A robot's work table runs on this bed, 612 mm long between two screwed end plates, with 11 kg at 800 mm/s and 130 N of belt pull, under dripping adhesive; we need 400 a year. From front end, centre line and underside, two size 15 rails, 610 mm long with M3 at 40 mm pitch, sit at ±33 mm, 14.5 mm up; a 60 mm motor hangs below at 30 mm (pilot 36, M4 on a 50 square), a home sensor sits at 60 mm, 14.5 mm right, and the belt's idler takes two M4 at 597 mm, ±14.5 mm. Each end plate takes four M4 at ±33 and ±42.5 mm, 8 mm up; the sensor takes two M3, 17 mm apart along the bed, and its plug a 12 mm hole at 82 mm, 12.5 mm right. The base has 6 mm dowels at 86 and 446 mm, 41 mm left, their spacing scattering by 0.1 mm, M5 screws at 46, 192, 338 and 484 mm, ±41 mm, and a trough 118 mm wide, its edges 21.5 mm up; the carriage passes 30.5 mm up, below a fixed cover 146 mm wide, its underside 39.5 mm up.

Everything along the bed repeats one section, so I extrude it in 6063-T6 and mill only the length, the rail seats and the holes.

A 6 mm floor joins two solid plinths, 27 mm wide, under the rails. At the seats they are 14.5 mm thick, which gives full threads to the rail screws from above and to the motor and base screws from below. The belt runs between them.

The seats carry 0.5 mm of extra stock and are milled together. One rail bears on a 2.5 mm shoulder. The other has 0.5 mm of side room, so it can be set parallel to the first.

The first dowel sits in a reamed hole. The second has a slot 6.03 mm wide and 2 mm longer, which takes up the scatter in spacing. Ledges reach out to ±68 mm over the trough's edges, so drips off the cover's edges, at ±73 mm, land on the deck, and leave 1.5 mm under the carriage.

The part in CadQuery (millimetres):

```python
"""X bed. Its front end lies at x = 50 and its underside at z = -6; x runs to the back, y to the left from the centre line."""

import math
import cadquery as cq

RIGHT = (1, 0, 0)
LEFT = (-1, 0, 0)
UP = (0, 0, 1)
DOWN = (0, 0, -1)
BOTH = (-1, 1)
PITCH = {3: 0.5, 4: 0.7, 5: 0.8, 6: 1.0, 8: 1.25}
TAP_DRILL = {3: 2.5, 4: 3.3, 5: 4.2, 6: 5.0, 8: 6.8}
DRILL_POINT = math.tan(math.radians(20))
LEAD = 0.5  # lead-in chamfer of seats, pilots and dowel holes
SKIM = 0.5  # stock on the seats of extrusions
DOWEL_D, DOWEL_L = 6, 16
DOWEL_DEPTH = DOWEL_L / 2 + 1
DOWEL_SLOT_RUN, DOWEL_SLOT_PLAY = 2, 0.03  # the second dowel of each pair stands in a slot, so much longer and wider than itself
FLOOR_T = 6
RIDE = 24.5
SEAT_IN = 19.5
MOTOR_HOLES = 50
MOTOR_PILOT = 36
MOTOR_SCREWS = [(sx * MOTOR_HOLES / 2, sy * MOTOR_HOLES / 2) for sx in BOTH for sy in BOTH]
IDLER_SCREW_Y = 14.5
FLAG_Y = -14.5
SENSOR_HOLES = 8.5
SENSOR_IN = 3
LEAD_HOLE, LEAD_HOLE_D = (22, -12.5), 12  # the sensor's plug passes it
LANE_BUMPER = (12, 36, 8)
RAIL = {12: (8, 25, 13, 27, 20), 15: (10, 40, 16, 32, 25)}  # rail height and pitch; height, width and hole spacing of the block
X_BED = (50, 662)
X_END_SCREWS = [(s * y, 2) for s in BOTH for y in (33, 42.5)]
KEEL_HALF, LEDGE_HALF, LEDGE_Z, X_SEAT_OUT = 56, 68, (18, 23), 46.5
X_RAIL_Y = 33
X_RAIL_L = 610
X_MOTOR = 80
X_IDLER = 647
X_CLAMP = 7
X_BOLTS = [(x, s * 41) for x in (96, 242, 388, 534) for s in BOTH]
X_DOWELS = [(136, 41), (496, 41)]
X_CARRIAGE = (76, 167, 7)
X_START = X_BED[0] + LANE_BUMPER[0] + X_CARRIAGE[0] / 2


def level(points, z, shift=(0, 0)):
    return [(x + shift[0], y + shift[1], z) for x, y in points]


def rail_holes(size, length, middle=0):
    pitch = RAIL[size][1]
    count = (length - 10) // pitch + (size == 12)
    return [middle + pitch * (k - (count - 1) / 2) for k in range(count)]


def turned(*profile):
    """A round solid about z from its (radius, z) profile."""
    return cq.Workplane("XZ").polyline(profile).close().revolve(360, (0, 0, 0), (0, 1, 0)).val()


def tapped(m, depth):
    """A blind thread, drilled three pitches deeper."""
    r, floor = TAP_DRILL[m] / 2, -depth - 3 * PITCH[m]
    return turned((0, 0), (m / 2, 0), (m / 2, -depth), (r, -depth), (r, floor), (0, floor - r * DRILL_POINT))


def seat(d, depth):
    """A bored seat with its lead-in."""
    return turned((0, 0), (d / 2 + LEAD, 0), (d / 2, -LEAD), (d / 2, -depth), (0, -depth))


def reamed(d, depth):
    """A blind dowel hole with its lead-in."""
    r = d / 2 - 0.05
    return turned((0, 0), (d / 2 + LEAD, 0), (d / 2, -LEAD), (d / 2, -depth), (r, -depth), (r, -depth - 1), (0, -depth - 1 - r * DRILL_POINT))


def sink(body, hole, way, points):
    """Holes at the points of a face that looks along way."""
    tools = [hole.moved(cq.Location(cq.Plane(origin=p, normal=way))) for p in points]
    return body.cut(cq.Compound.makeCompound(tools))


def mirrored(half):
    """An outline from its right half."""
    return half + [(-u, v) for u, v in reversed(half)]


X_SEAT_Z = RIDE - RAIL[15][2]
X_RAIL_HOLES = [(x, s * X_RAIL_Y) for s in BOTH for x in rail_holes(15, X_RAIL_L, sum(X_BED) / 2)]
X_SENSOR = X_START + X_CLAMP + SENSOR_IN

length = X_BED[1] - X_BED[0]
top = X_SEAT_Z + SKIM
section = mirrored([(KEEL_HALF, -FLOOR_T), (KEEL_HALF, LEDGE_Z[0]), (LEDGE_HALF, LEDGE_Z[0]), (LEDGE_HALF, LEDGE_Z[1]), (KEEL_HALF - 5, LEDGE_Z[1]), (KEEL_HALF - 5, 0),
                    (X_SEAT_OUT, 0), (X_SEAT_OUT, top + 2), (X_RAIL_Y + 7, top + 2), (X_RAIL_Y + 7, top), (SEAT_IN, top), (SEAT_IN, 0)])
bed = cq.Workplane("YZ").workplane(offset=X_BED[0]).polyline(section).close().extrude(length).edges("|X").fillet(0.4)

# rail seats; the first rail bears on its shoulder
bed = bed.cut(
    cq.Workplane("XY")
    .box(length, 2 * X_RAIL_Y + 15.5, RIDE - X_SEAT_Z, centered=False)
    .translate((X_BED[0], -X_RAIL_Y - 7.5, X_SEAT_Z))
)

# The holes for motor, idler plate and home sensor.
bed = sink(bed, seat(MOTOR_PILOT + 0.05, FLOOR_T), DOWN, [(X_MOTOR, 0, -FLOOR_T)])
bed = sink(bed, tapped(4, 8.5), DOWN, level(MOTOR_SCREWS, -FLOOR_T, (X_MOTOR, 0)))
floor = cq.Workplane("XY")
bed = (
    bed.copyWorkplane(floor)
    .pushPoints([(X_IDLER, s * IDLER_SCREW_Y) for s in BOTH])
    .hole(4, FLOOR_T)
    .copyWorkplane(floor)
    .pushPoints([(X_SENSOR + s * SENSOR_HOLES, FLAG_Y) for s in BOTH])
    .hole(3, FLOOR_T)
    .copyWorkplane(floor)
    .pushPoints([(X_SENSOR + LEAD_HOLE[0], LEAD_HOLE[1])])
    .hole(LEAD_HOLE_D, FLOOR_T)
)

bed = sink(bed, tapped(3, 8), UP, level(X_RAIL_HOLES, X_SEAT_Z))
bed = sink(bed, tapped(5, 10), DOWN, level(X_BOLTS, -FLOOR_T))

# The first dowel places the piece, in a reamed hole; the second only aims it, in a slot that points at the first.
first, second = level(X_DOWELS, -FLOOR_T)
width = DOWEL_D + DOWEL_SLOT_PLAY
bed = sink(bed, reamed(DOWEL_D, DOWEL_DEPTH), DOWN, [first])
slot = cq.Workplane("XY", origin=second).slot2D(DOWEL_SLOT_RUN + width, width).extrude(DOWEL_DEPTH)
lead_in = (
    cq.Workplane("XY", origin=second)
    .slot2D(DOWEL_SLOT_RUN + width + 2 * LEAD, width + 2 * LEAD)
    .extrude(LEAD, taper=45)
)
bed = bed.cut(slot).cut(lead_in)

for x, way in zip(X_BED, (LEFT, RIGHT)):
    bed = sink(bed, tapped(4, 12), way, [(x, *at) for at in X_END_SCREWS])

result = bed
```
